The slat table of a laser cutter stands on the machine's two side beams and must come off as a whole. Design one of its eight feet. Measure x inward from the table's outer face, z from the beam's top (mm).
- Above: the table's side bar, x 0 to 10, underside at z 85.
- Below: the beam's flat top, with an M6 thread 6 deep at x 38. The beam ends at x 70.
- Outside, a rail beam stands at x -25.
- A plate that holds the slats stands at x 23 to 27 and straddles six of the feet with notches 44 wide and 8 high.
- Load down: 5000 N / 8 = 625 N.
- Load sideways at the top, from a 295 kg sheet dragged over the slats with friction of 0.3: 110 N.
- Slag falls around it.
- 1600 a year.

The foot joins a welded table to a screw in the beam, so an angle is enough: an upright under the side bar and a flat foot on the beam. I laser-cut it from 6 mm S235 and bend it once.

The upright sits in the middle of the 10 mm bar, which leaves a 2 mm ledge on both sides for the weld. The foot turns inward, since only 25 mm are free outside the table. It ends at x 55, still on the beam, and its screw at x 38 lies clear of the slat plate.

In the notch, a foot of 40 x 6 mm leaves 2 mm at each side and above.

The load down acts 11 mm outside the foot's flat, past the bend, and the sideways load 85 mm up: (625 × 11 + 110 × 85) / (40 × 6²/6) = 68 N/mm², well under the yield of 235. The hole is 6.6 mm, which gives the M6 screw only 0.3 mm each way. That is too little: on a welded table 3 m long, the eight feet can stand about 2 mm off their threads, and some screws would not go in. Before the foot is made, the hole must grow to 10 mm, with a washer of 17 x 3 mm under the screw's head and a screw M6 x 16, whose tip then stands 1 mm through the hollow beam's 6 mm wall.

CAD program (build123d, mm):

```python
"""Table post. x runs outward from the table's outer face, so the brief's x 38 is -38 here; z = 0 is the beam's top."""

import math
from collections import namedtuple
from build123d import *

Screws = namedtuple("Screws", "kind d length way points")
CAP = "ISO4762"
RIGHT = (1, 0, 0)
FRONT = (0, 1, 0)
UP = (0, 0, 1)
BOTH = (1, -1)
CUT = Mode.SUBTRACT
HERE = Location()
CLEARANCE = {2: 2.4, 3: 3.4, 4: 4.5, 5: 5.5, 6: 6.6, 8: 9, 10: 11}
COUNTERBORE = {2: 4.4, 3: 6.5, 4: 8, 5: 9.5, 6: 11, 8: 14.5, 10: 17.5}


def facing(point, way):
    return Plane(point, z_dir=way).location


TABLE_Z = 650
DECK_Z = 490
BAR_T = 10
BAR_H = 75
POST_T = 6
POST_W = 40
POST_SCREWS = Screws(CAP, 6, 12, UP, [(-38, 0, POST_T)])


def outline(points):
    """A sketch through corners (u, v) or (u, v, radius)."""
    if sum(a[0] * b[1] - b[0] * a[1] for a, b in zip(points, points[1:] + points[:1])) < 0:
        points = points[::-1]
    with BuildSketch() as sketch:
        Polygon(*[p[:2] for p in points], align=None)
        for radius in sorted({p[2] for p in points if len(p) > 2 and p[2]}):
            rounded = [p[:2] for p in points if p[2:] == (radius,)]
            fillet([v for v in sketch.vertices() if any(math.dist((v.X, v.Y), p) < 0.001 for p in rounded)], radius)
    return sketch.sketch


def folded(line, t, radius=None):
    """The section of a sheet of thickness t that is bent along its middle line; a corner may name its own inside radius."""
    ways = [(Vector(b[:2]) - Vector(a[:2])).normalized() for a, b in zip(line, line[1:])]
    sides = {1: [], -1: []}
    for point, before, after in zip(line, ways[:1] + ways, ways + ways[-1:]):
        mitre = Vector(-before.Y - after.Y, before.X + after.X) * (t / 2 / (1 + before.dot(after)))
        turn, inside = before.cross(after).Z, point[2] if len(point) > 2 else radius or t
        for s in BOTH:
            sides[s].append((point[0] + s * mitre.X, point[1] + s * mitre.Y, 0 if abs(turn) < 0.001 else inside + t * (s * turn < 0)))
    return sides[1] + sides[-1][::-1]


def prism(axis, start, end, *outlines, mode=Mode.ADD):
    """Extrudes outlines along an axis; they are drawn in (y, z), (x, z) or (x, y)."""
    plane, way = {"x": (Plane.YZ.offset(start), RIGHT), "y": (Plane.XZ.offset(-start), FRONT), "z": (Plane.XY.offset(start), UP)}[axis]
    extrude([plane * outline(points).face() for points in outlines], amount=end - start, dir=way, mode=mode)


def heads(rows, frames=(HERE,)):
    rows = [rows] if isinstance(rows, Screws) else rows
    return [frame * facing(point, row.way) for frame in frames for row in rows for point in row.points]


def drill(rows, frames, d, below, above=0):
    with Locations(*[head * Pos(0, 0, (above - below) / 2) for head in heads(rows, frames or (HERE,))]):
        Cylinder(d / 2, above + below, mode=CUT)


def clear(row, *frames, counterbore=0):
    """Clearance holes for a row of screws, repeated in each frame."""
    drill(row, frames, CLEARANCE[row.d], row.length)
    if counterbore:
        drill(row, frames, COUNTERBORE[row.d], 0, counterbore)


with BuildPart() as post:
    prism("y", -POST_W / 2, POST_W / 2, folded([(-55, POST_T / 2), (-BAR_T / 2, POST_T / 2), (-BAR_T / 2, TABLE_Z - BAR_H - DECK_Z)], POST_T, 8))
    clear(POST_SCREWS)

result = post.part
```
